- One of four posts holding up one unit of a floor-standing loading gantry, in a dry workshop.
- Heights are from the floor. It stands on a welded steel foot plate, 310 × 360 mm, whose top is at 12.7 mm.
- It carries a steel header, 101.6 mm wide, whose underside is at 2,047.6 mm. The post's outer face is flush with the header's end.
- Ribs reaching 95 mm out are welded to all four sides, up to 713 mm. They leave at most 120 × 170 mm for the post, the longer side along the header.
- A gusset is welded to the middle of the inner face, from 1,463 mm up to the header.
- Two of the four posts have a tapped earthing pad welded to a side face, its middle at 900 mm. One of these two also has a tapped pad for a stop button, at 1,300 mm.
- Load: 1.3 kN downward. An overrun adds 650 N at 2,250 mm, square to the header.
- 48 a year.

The sideways blow governs. Just above the ribs it bends the post with 650 × (2,250 − 713) = 1.0 × 10⁶ N mm.

I use S235 box tube, 152.4 × 101.6 × 4 mm. Its section modulus in the weaker direction is about 65,700 mm³, so the stress is 15 N/mm². The 1.3 kN downward adds less than 1 N/mm². S235 welds readily to the foot, ribs and header.

The 101.6 mm side matches the header's width, so their side faces line up. The 152.4 mm side lies along the header and makes the post stiffer in that direction; the gusset stands on the middle of a face 101.6 mm wide. Both sides fit inside the space that the ribs leave.

The part is one square-sawn length of 2,034.9 mm, which fills the gap between foot plate and header. It has no holes or machined faces; plates, ribs and pads are welded to its outside.

The model, in CadQuery:

```python
"""Leg."""

import cadquery as cq

TUBE_W, TUBE_H, TUBE_R = 101.6, 152.4, 9
TUBE_WALL = 4
HEADER_TOP = 2200
FOOT_T = 12.7
LEG_L = HEADER_TOP - TUBE_H - FOOT_T


def tube(length):
    """Box tube along z about its middle, its narrow side along x."""
    bore = (
        cq.Workplane("XY")
        .box(TUBE_W - 2 * TUBE_WALL, TUBE_H - 2 * TUBE_WALL, length)
        .edges("|Z")
        .fillet(TUBE_R - TUBE_WALL)
    )
    return (
        cq.Workplane("XY")
        .box(TUBE_W, TUBE_H, length)
        .edges("|Z")
        .fillet(TUBE_R)
        .cut(bore)
    )


result = tube(LEG_L)
```
